Two thin aluminium tubes tie a small robot's side cases together, and each tube end must be fixed to a case wall.

- The tube is 20 mm outside and 18 inside, and ends 6 mm short of the wall's face.
- Two M4 bolts come through the wall, 16 mm either side of the tube's axis, and reach 6 mm past its face.
- A rim on the wall's face, 2 mm high, follows the flange's outline with 0.2 mm of room all round at its foot, and more at its mouth.
- The two ends of a tube must stay lined up in angle, so that the bolts on both sides meet their holes.
- When the robot is snatched up by its handle, each end carries about 50 N across the tube.
- The joint is made once and never opened.
- Twenty ends a year are needed.

The bolts leave 6 mm to grip in, so the flange is 6 mm thick and tapped right through. Nylon threads that short would strip or creep; aluminium holds them. At twenty a year it is milled from bar, with spigot, outline and bolt holes in one set-up so that they agree.

The outline is only what the bolts need: a 24 mm round in the middle, and two ears of 5 mm radius. A spigot of 17.8 mm enters the tube for 10 mm. Its gap of 0.1 all round is for glue, over about 560 mm², far more than 50 N asks for.

Glue alone doesn't set the angle. A 3 mm cross pin goes through tube and spigot, 5 mm from the tube's end and square to the line of the ears. Its hole in the flange is 2.99, so the pin stays put. A 14 mm bore saves weight.

The model, in build123d:

```python
"""Tube flange."""

import math
from build123d import *

ADD = Mode.ADD
CUT = Mode.SUBTRACT
BASE = (Align.CENTER, Align.CENTER, Align.MIN)
CENTRE = (0, 0)
TUBE_D, TUBE_WALL = 20, 1
FLANGE_T, FLANGE_BOLTS, FLANGE_R, FLANGE_EAR, SPIGOT_L, FLANGE_BORE = 6, 16, 12, 5, 10, 14
SPIGOT_D = TUBE_D - 2 * TUBE_WALL - 0.2
CROSS_PIN_D, CROSS_PIN_AT = 3, 5  # clocks a flange in its tube
METAL_PRESS = 0.01


def polar(r, angle, at=CENTRE):
    return at[0] + r * math.cos(math.radians(angle)), at[1] + r * math.sin(math.radians(angle))


def heading(a, b):
    return math.degrees(math.atan2(b[1] - a[1], b[0] - a[0]))


def cord(circles, grow=0.0):
    """For each circle (x, y, r) that a cord passes, anticlockwise: start, middle and end of its arc, and its radius; a negative r presses it in from outside."""
    ring = [((x, y), r + grow) for x, y, r in circles]
    normals = [heading(a, b) - math.degrees(math.acos((p - q) / math.dist(a, b))) for (a, p), (b, q) in zip(ring, ring[1:] + ring[:1])]
    return [[polar(r, before + part * ((after - before) % 360 - 360 * (r < 0)), at) for part in (0, 0.5, 1)] + [r] for (at, r), before, after in zip(ring, normals[-1:] + normals, normals)]


def wrap(circles, z=0.0, grow=0.0):
    """The outline that a cord takes round circles."""
    arcs = cord(circles, grow)
    with BuildSketch(Plane.XY.offset(z)) as outline:
        with BuildLine():
            for arc, following in zip(arcs, arcs[1:] + arcs[:1]):
                ThreePointArc(*arc[:3])
                Line(arc[2], following[0])
        make_face()
    return outline.sketch


def rods(places, d, z0, z1, mode=ADD, plane=Plane.XY):
    """Round bosses, or holes, from z0 to z1."""
    with Locations(plane.offset(min(z0, z1))), Locations(*places):
        Cylinder(d / 2, abs(z1 - z0), align=BASE, mode=mode)


def cones(places, d0, d1, z0, z1, mode=CUT, plane=Plane.XY):
    (z0, d0), (z1, d1) = sorted([(z0, d0), (z1, d1)])
    with Locations(plane.offset(z0)), Locations(*places):
        Cone(d0 / 2, d1 / 2, z1 - z0, align=BASE, mode=mode)


def flange_outline(at=CENTRE, slant=0):
    return [circle for way in (1, -1) for circle in ((*at, FLANGE_R), (*polar(way * FLANGE_BOLTS, slant, at), FLANGE_EAR))]


with BuildPart() as end:
    extrude(wrap(flange_outline()), FLANGE_T)
    rods([CENTRE], SPIGOT_D, FLANGE_T, FLANGE_T + SPIGOT_L - 0.5)
    cones([CENTRE], SPIGOT_D, SPIGOT_D - 1, FLANGE_T + SPIGOT_L - 0.5, FLANGE_T + SPIGOT_L, ADD)
    rods([CENTRE], FLANGE_BORE, 0, FLANGE_T + SPIGOT_L, CUT)
    rods([(-FLANGE_BOLTS, 0), (FLANGE_BOLTS, 0)], 4, 0, FLANGE_T, CUT)
    rods([(0, FLANGE_T + CROSS_PIN_AT)], CROSS_PIN_D - METAL_PRESS, -TUBE_D, TUBE_D, CUT, Plane.XZ)

result = end.part
```
